- Holds the cables of a robot arm to its moving links, at seven places on each arm: 2,100 a year.
- Datum: the flat seat, midway between two M6 threads that are 62 mm apart.
- The cables lie in a rubber liner, which is either round, Ø34, for a conduit of Ø28, or square, 34 × 34, for two single leads. Both are 28 mm long and rest on the seat.
- The liner must be squeezed by 1 to 1.5 mm, so that the cables neither slide nor turn as the arm bends them.
- One strap for both liners.
- Oil mist and weld dust. A fitter's hands and the cables touch its edges.

One hat-shaped strip holds both liners. It is cut by laser from 2 mm stainless sheet and bent four times; it needs no paint, which would wear off against the rubber. Tumbling takes the sharp edges off.

Inside it is 33 wide and 32.5 high. A liner of 34 is thus squeezed by 1 mm across and 1.5 mm in height once the feet are screwed down to the seat. The height is set by the sheet and not by the fitter's torque.

It is 28 mm wide, like the liner, so the rubber is held over its full length. The feet reach to 82 mm overall. Their holes are 6.6 for M6, 62 mm apart, far enough out for the screw heads to clear the upright sides. The bends have a radius of 2 mm, equal to the sheet.

The part in FreeCAD (millimetres):

```python
"""Conduit strap."""

import math
import FreeCAD as App
import Part
from FreeCAD import Vector

CLEAR = {3: 3.4, 4: 4.5, 5: 5.5, 6: 6.6, 8: 9, 10: 11, 12: 13.5, 16: 17.5}


def outline(points):
    """A face through corners (x, y, radius)."""
    runs = []
    for before, p, after in zip([points[-1], *points], points, [*points[1:], points[0]]):
        c = Vector(*p[:2])
        if not p[2]:
            runs.append([c])
            continue
        a, b = (Vector(*before[:2]) - c).normalize(), (Vector(*after[:2]) - c).normalize()
        half = a.getAngle(b) / 2
        reach = p[2] / math.tan(half)
        middle = (a + b).normalize() * (p[2] / math.sin(half) - p[2])
        runs.append([c + a * reach, c + middle, c + b * reach])
    edges = []
    for run, following in zip(runs, [*runs[1:], runs[0]]):
        if len(run) == 3:
            edges.append(Part.Arc(*run).toShape())
        edges.append(Part.LineSegment(run[-1], following[0]).toShape())
    return Part.Face(Part.Wire(edges))


STRAP = dict(inside=33, high=32.5, width=28, sheet=2, radius=2, span=82, holes=[(-31, 0), (31, 0)])  # it squeezes a rubber liner onto the conduit


def bent_section(line, thick, radius):
    """The section of a sheet whose underside follows a line with square bends."""
    ways = [(Vector(*b) - Vector(*a)).normalize() for a, b in zip(line, line[1:])]
    under, over = [], []
    for k, p in enumerate(line):
        a, b = ways[max(k - 1, 0)], ways[min(k, len(ways) - 1)]
        turn = a.cross(b).z
        shift = Vector(-(a + b).y, (a + b).x) * (thick if turn else thick / 2)
        under.append((*p, turn and radius + thick * (turn > 0)))
        over.append((p[0] + shift.x, p[1] + shift.y, turn and radius + thick * (turn < 0)))
    return outline(under + over[::-1])


side = STRAP["inside"] / 2
end = STRAP["span"] / 2
STRAP_LINE = [(-end, 0), (-side, 0), (-side, STRAP["high"]), (side, STRAP["high"]), (side, 0), (end, 0)]

section = bent_section(STRAP_LINE, STRAP["sheet"], STRAP["radius"])
section.Placement = App.Placement(Vector(0, STRAP["width"] / 2, 0), App.Rotation(Vector(1, 0, 0), 90))
piece = section.extrude(Vector(0, -STRAP["width"], 0))

for x, y in STRAP["holes"]:
    piece = piece.cut(Part.makeCylinder(CLEAR[6] / 2, STRAP["sheet"], Vector(x, y, 0)))

result = piece
Part.show(result)
```
